A granulator's bowl empties through its side, where an air cylinder pushes a conical plug into the wall. The frame of this opening is to be designed.

- Datum: the bowl's axis and the inside of its floor. Inside radius 650 mm, with a 40 mm radius between floor and wall. The floor is 10 mm thick, the wall 6 mm.
- The plug's axis is level, 95 mm above the floor. Its face is 199 mm across at the wall and continues the bowl's surface.
- The plug's O-ring seals 30 mm outside the wall line, on a cone of 8° a side.
- Its soft stop ring lands from 40 mm outward, on a cone of 30° a side, with 4712 N.
- The chute's back plate stands upright, 711 mm from the axis.
- Blades pass 3 mm above the flat floor.
- Wet granules; wash water at 80 °C must drain by itself.
- 12 a year.

Two accurate cones, 61 mm deep in all, cannot be formed in a 6 mm wall, so I make the seat from a solid block of 316. The cones are then bored, and the inner face is turned to the bowl's radius.

The 8° cone is 200 mm across at the wall, 0.5 mm clear of the plug. Its lowest point there lies 95 - 100 = -5 mm, below the floor, and it falls further outward, so wash water drains. Such a slim cone would wedge under thrust (tan 8° = 0.14, less than usual friction). The stop ring therefore lands on the 30° flare, which lets go.

The block starts 35 mm below the floor, which leaves 12 mm of metal under the flare's mouth. Its toe reaches in to 585 mm from the axis, so the weld across its front lies on flat floor. The inner face carries floor, corner and wall on without a step.

CAD program (build123d, mm):

```python
"""Outlet seat."""

from functools import cache
from math import cos, radians, sin, tan
from build123d import *

Z_FLOOR = 1370
BOWL_R = 650
CORNER_R = 40
FLOOR_T = 10
WALL_H = 415
Z_PLUG = 1465
PLUG_R = 100
PLUG_TAPER = 8
SEAT_FLARE = 30
SEAT_FLARE_Z = 40
SEAT_ARC, SEAT_FROM, SEAT_Z, SEAT_CORNER = 23, -585, (-35, 230), 10
CHUTE_L = 186
CHUTE_X = -804
X_CHUTE_IN = CHUTE_X + CHUTE_L / 2
UP = (Align.CENTER, Align.CENTER, Align.MIN)


def on(point, normal, across=None):
    """A place whose z is the normal."""
    return Plane(origin=point, x_dir=across, z_dir=normal).location


def polar(r, angle):
    return r * cos(radians(angle)), r * sin(radians(angle))


def radial(r, angle, z):
    """A place on a round wall: z outward, y up."""
    return on((*polar(r, angle), z), (*polar(1, angle), 0), (*polar(1, angle + 90), 0))


def rims(part, end):
    """The outer edge of a round piece's top (-1) or bottom (0)."""
    return part.edges().filter_by(GeomType.CIRCLE).group_by(Axis.Z)[end].sort_by(SortBy.RADIUS)[-1]


@cache
def bowl_room():
    """What the bowl holds up to the top of its straight wall; it shapes all that lies flush with the wall."""
    with BuildPart() as room:
        Cylinder(BOWL_R, WALL_H, align=UP, rotation=(0, 0, 90))
        fillet(rims(room, 0), CORNER_R)
    return room.part


SEAT_TOE, SEAT_HEEL = (SEAT_FROM, -SEAT_FROM * tan(radians(SEAT_ARC / 2))), polar(BOWL_R + FLOOR_T + 1, 180 - SEAT_ARC / 2)


def seat_plan():
    flank = [SEAT_TOE, SEAT_HEEL, (X_CHUTE_IN, SEAT_HEEL[1])]
    with BuildSketch(Plane.XY.offset(SEAT_Z[0])) as plan:
        Polygon(*flank, *[(x, -y) for x, y in flank[::-1]], align=None)
        fillet(plan.vertices().group_by(Axis.X)[-1], SEAT_CORNER)
    return plan.sketch


def plug_radius(out):
    return PLUG_R + out * tan(radians(PLUG_TAPER))


def flare_radius(out):
    return plug_radius(SEAT_FLARE_Z) + (out - SEAT_FLARE_Z) * tan(radians(SEAT_FLARE))


SEAT_MOUTH = -X_CHUTE_IN - BOWL_R

with BuildPart() as seat:
    extrude(seat_plan(), SEAT_Z[1] - SEAT_Z[0])
    add(bowl_room(), mode=Mode.SUBTRACT)
    with Locations(radial(BOWL_R - 50, 180, Z_PLUG - Z_FLOOR)):
        Cone(plug_radius(-50), plug_radius(70), 120, align=UP, mode=Mode.SUBTRACT)
    with Locations(radial(BOWL_R + SEAT_FLARE_Z, 180, Z_PLUG - Z_FLOOR)):
        Cone(flare_radius(SEAT_FLARE_Z), flare_radius(SEAT_MOUTH), SEAT_MOUTH - SEAT_FLARE_Z, align=UP, mode=Mode.SUBTRACT)

result = seat.part
```
